Four upright pegs on top of a small vise's jaws hold beads, nuts and watch cases. Each peg is a steel screw inside this soft outer piece, which touches the work. With four to a vise, 200,000 are needed a year.

- Screw: M5 x 25, countersunk, 90 degree head 9 mm across. It clamps the piece to the flat jaw top and needs at least 7.5 mm of thread in the jaw.
- Tapped holes are as close as 10 mm apart, and pegs must fit in neighbouring holes.
- Load: 225 N sideways from the work. The screw's root yields at a bending moment of about 4 N m.
- Round work should not climb off the peg.
- Polished metal must not be scratched.
- Users move the pegs often with a screwdriver.
- Oil and dust are present.

Polypropylene is softer than polished metal and stands up to oil, so the sleeve guards the work while the screw takes the bending.

The outside is 9.8 mm, which leaves 0.2 mm between sleeves in holes 10 mm apart. A shallow waist, 8.8 mm across and 7 mm high, is centred 8 mm above the jaw. Round work settles there, and the lever on the screw stays short: 225 x 8 / 6.4 gives about 280 MPa at its root.

The sleeve is 15 mm high, so the M5 x 25 screw still reaches 9.2 mm into the jaw. A 90 degree seat in the top centres the sleeve under the head.

It is injection moulded. The waist would lock in a mould that opened along the axis, so two halves part sideways and a core pin draws out of the top. For that pin, the bore widens from 5.2 mm at the foot to 5.5 mm below the seat, 0.66 degrees a side. The outer rims have a 0.5 mm radius.

CAD program (CadQuery, mm):

```python
"""Peg sleeve."""

from math import radians, tan
import cadquery as cq

SLEEVE_D, SLEEVE_H, SLEEVE_R = 9.8, 15, 0.5  # two sleeves can stand in neighbouring holes
WAIST_D, WAIST_H, WAIST_Z = 8.8, 7, 8
SLEEVE_BORE, SLEEVE_SEAT, SLEEVE_DRAFT = 5.2, 8.4, 0.6

r, bore, seat = SLEEVE_D / 2, SLEEVE_BORE / 2, SLEEVE_SEAT / 2
throat = bore + SLEEVE_H * tan(radians(SLEEVE_DRAFT))  # reached below the seat, so the true draft is 0.66

sleeve = (
    cq.Workplane("XZ")
    .moveTo(bore, 0)
    .lineTo(r, 0)
    .lineTo(r, WAIST_Z - WAIST_H / 2)
    .threePointArc((WAIST_D / 2, WAIST_Z), (r, WAIST_Z + WAIST_H / 2))
    .lineTo(r, SLEEVE_H)
    .lineTo(seat, SLEEVE_H)
    .lineTo(throat, SLEEVE_H - seat + throat)
    .close()
    .revolve(360, (0, 0, 0), (0, 1, 0))
    .faces("<Z or >Z")
    .edges(cq.selectors.RadiusNthSelector(-1))
    .fillet(SLEEVE_R)
)

result = sleeve
```
